This duct surrounds a 64 mm propeller that runs both ways under water, and carries the whole thruster on a plate whose face lies 55 mm from the propeller's axis, where four M3 screws on a 19 mm square reach in 5 mm. Guards with rims of 80 outside and 70 inside close its two ends, 40 mm apart, each on four 2.2 mm thread-forming screws on a 75 mm circle, 45 degrees from the plate's direction; at one end the same screws hold a motor's four arms, 8 wide and 5 thick, flush with the rim. A 6.8 mm cable leaves level with its axis 5 mm from that end, away from the plate or to either side, and must not pull on the motor; thrust is 40 N, and 160 ducts are needed a year.

At 160 a year a mould would cost too much for this shape, so I print it in PETG.

The bore is 66, 1 mm clear of the blade tips. It flares to 70 over the last 8 mm at both ends, because the propeller runs both ways. With 80 outside, the wall takes the screws' 1.8 pilots.

The foot is a 28 mm square block with four brass inserts. Thrust bends it with 40 × 55 = 2,200 N mm, or 58 N on each of two inserts. Printed with the axis upright, the layers run out along the foot, so this load does not peel them apart.

Four seats, 8.3 wide and 5 deep, take the motor's arms and its torque. Three notches, 6.5 wide, pinch the cable by 0.3, and the guard shuts them. One duct suits all three directions. But the pinch alone does not surely keep a pull off the motor: the printed notch and the cable's jacket can each be 0.2 out, together more than the 0.3. So a 2.5 mm wide cable tie goes tight round the cable, close against the inside of the duct's wall and with its head to one side, before the guard goes on. It makes the cable about 9 mm across there, too wide to follow through the notch. The tie is bought, and the model below shows the duct alone.

CAD program (build123d, mm):

```python
"""Duct."""

from build123d import *

SIDES = (-1, 1)
CORNERS = [(side, end) for end in (1, -1) for side in SIDES]  # signs of a square's four corners, for the foot's screws
TAPPING_PILOT = 1.8
LEAD_D = 6.8
DUCT_D, DUCT_BORE, DUCT_MOUTH, DUCT_L, FLARE_L = 80, 66, 70, 40, 8
FOOT_X, FOOT_W, FOOT_HOLES, INSERT_L = 55, 28, 19, 6
GUARD_SCREW_R, GUARD_PILOT_DEPTH = 37.5, 13
PAD_W = 8
PAD_T = 5
PAD_PLAY = 0.3
POT_COVER = 1.6
LEAD_Z = (LEAD_D - DUCT_L) / 2 + POT_COVER
NOTCH_ANGLES, NOTCH_GRIP = (90, 180, 270), 0.3  # the lead is pressed into whichever notch of the duct faces its way, and the guard shuts it in; a 2.5 mm cable tie round it, against the inside of the wall, takes its pull
ARM_SPOTS = PolarLocations(GUARD_SCREW_R, 4, start_angle=45).local_locations
FOOT_SPOTS = [(a * FOOT_HOLES / 2, b * FOOT_HOLES / 2) for a, b in CORNERS]
UP = (Align.CENTER, Align.CENTER, Align.MIN)
X = Vector(1, 0, 0)


def at(origin, z, x=None):
    """A place whose own z points along z."""
    return Plane(origin, x_dir=x, z_dir=z).location


def section(points):
    """A half section through (radius, z) points, to be revolved about z."""
    with BuildSketch(Plane.XZ) as half:
        Polygon(*points, align=None)
    return half.sketch


def bore(place, d, depth, point=False):
    """A blind hole down from a place, flat or with a drill's point, as a solid to subtract."""
    tip = depth + 0.3 * d * point
    return place * Solid.revolve(section([(0, 1), (0, -tip), (d / 2, -depth), (d / 2, 1)]).face(), 360, Axis.Z)


FLIP = Rot(180, 0, 0)

half, mouth, throat = DUCT_L / 2, DUCT_MOUTH / 2, DUCT_BORE / 2
with BuildPart() as duct:
    with BuildSketch(Plane.YZ.offset(throat)):
        RectangleRounded(FOOT_W, FOOT_W, (FOOT_W - FOOT_HOLES) / 2)
    extrude(amount=FOOT_X - throat)
    with BuildSketch(Plane.XZ):
        with BuildLine():
            Polyline((mouth, half), (DUCT_D / 2 - 0.4, half), (DUCT_D / 2, half - 0.4), (DUCT_D / 2, 0))
            Line((throat, 0), (throat, half - FLARE_L))
            TangentArc((throat, half - FLARE_L), (mouth, half), tangent=(0, 1))
            mirror(about=Plane.XZ)
        make_face()
    revolve(axis=Axis.Z)
    revolve(section([(0, half), (0, -half), (throat, -half), (throat, half)]), Axis.Z, mode=Mode.SUBTRACT)
    with Locations((0, 0, -half)), Locations(*ARM_SPOTS):  # seats of the motor base's arms
        Box(2 * PAD_W, PAD_W + PAD_PLAY, PAD_T, align=UP, mode=Mode.SUBTRACT)
    with BuildSketch(*[Plane.YZ.rotated((0, 0, angle)) for angle in NOTCH_ANGLES]):  # the lead's notches
        with Locations((0, -half)):
            SlotCenterToCenter(2 * (half + LEAD_Z + NOTCH_GRIP / 2), LEAD_D - NOTCH_GRIP, rotation=90)
    extrude(amount=DUCT_D / 2, mode=Mode.SUBTRACT)
    add([bore(turn * Pos(0, 0, half) * place, TAPPING_PILOT, GUARD_PILOT_DEPTH + 2) for turn in (Pos(), FLIP) for place in ARM_SPOTS], mode=Mode.SUBTRACT)
    add([bore(at((FOOT_X, a, b), X), 4, INSERT_L + 2) for a, b in FOOT_SPOTS], mode=Mode.SUBTRACT)

result = duct.part
```
